This tube is the upper arm of a fast picking robot. It swings about a shoulder and drives two rods at its far end, so it has to be stiff at the root and light at the tip.

Distances are from the shoulder axis. The hub's round collar, 50 mm in diameter, ends at 37 mm. The elbow, also 50 mm, begins at 373.1 mm. Both have short spigots that will be made to your bore. The rods pull on a line 379.1 mm out and 26 mm below your axis.

The drive gives up to 230 N m at the shoulder, reversing with every pick, which is 605 N at the rods. They also pull sideways. The weld at the hub is a laser-MIG hybrid weld, which needs no bevel: it joins your square end to the collar and fuses through the whole wall into the spigot. It lasts without limit up to a stress range of 42 MPa.

The arm is washed daily and hangs over food. 900 a year.

The weld at the hub decides the root. 605 N at a lever of 342 mm makes 207 N m there. With a 50 mm outside and a 10 mm wall the section modulus is 10.7 cm³, so the stress is 19 MPa each way, a range of 39 against 42 allowed. With side pull added, it needs a fatigue test. A 4 mm wall would give 67.

Further out the bending falls, and weight costs the most. So I start from thick 304 tube, 336.1 mm long, and take metal out from inside. The 10 mm wall lasts for 40 mm, then the bore opens to leave 4 mm, and over the last 150 mm to leave 1.5. Where the thin part begins the bending is 94 N m, or 35 MPa in plain tube away from any weld.

That leaves about 1.3 kg, against 3.3 kg with the full wall. The outside stays one smooth cylinder, which is polished after welding.

CAD program (build123d, mm):

```python
"""Arm tube: z = 0 is its end at the hub, 37 mm from the shoulder axis, and z runs along the tube to the elbow."""

import math
from build123d import *

ARM_LENGTH = 380  # shoulder axis to ball line
BALL_DROP = 26  # ball line under the arm tube's axis
ARM_REACH = math.sqrt(ARM_LENGTH**2 - BALL_DROP**2)
ARM_D = 50
ARM_ROOT_WALL, ARM_ROOT_L, ARM_WALL = 10, 40, 4  # drilled out beyond the root
ARM_END_WALL, ARM_END_L, ARM_TAPER = 1.5, 150, 5  # bored out toward the elbow
COLLAR_TO = 37
BAR = 12
ARM_TUBE_L = ARM_REACH - BAR / 2 - COLLAR_TO


def outline(corners, plane=Plane.XY):
    """A polygon; a corner (x, y, radius) is rounded."""
    with BuildSketch(plane) as sketch:
        Polygon(*[corner[:2] for corner in corners], align=None)
        for x, y, *radius in corners:
            if radius and radius[0] > 0:
                fillet(sketch.vertices().sort_by_distance((x, y, 0))[0], radius[0])
    return sketch.sketch


def half_section(points):
    """(radius, z) points, for a revolve about z."""
    return outline(points, Plane.XZ)


ARM_BORE = [(ARM_D / 2 - ARM_END_WALL, ARM_TUBE_L), (ARM_D / 2 - ARM_END_WALL, ARM_TUBE_L - ARM_END_L), (ARM_D / 2 - ARM_WALL, ARM_TUBE_L - ARM_END_L - ARM_TAPER)]

root = [(ARM_D / 2 - ARM_WALL, ARM_ROOT_L), (ARM_D / 2 - ARM_ROOT_WALL, ARM_ROOT_L), (ARM_D / 2 - ARM_ROOT_WALL, 0)]
with BuildPart() as part:
    revolve(half_section([*root, (ARM_D / 2, 0), (ARM_D / 2, ARM_TUBE_L), *ARM_BORE]), Axis.Z)

result = part.part
```
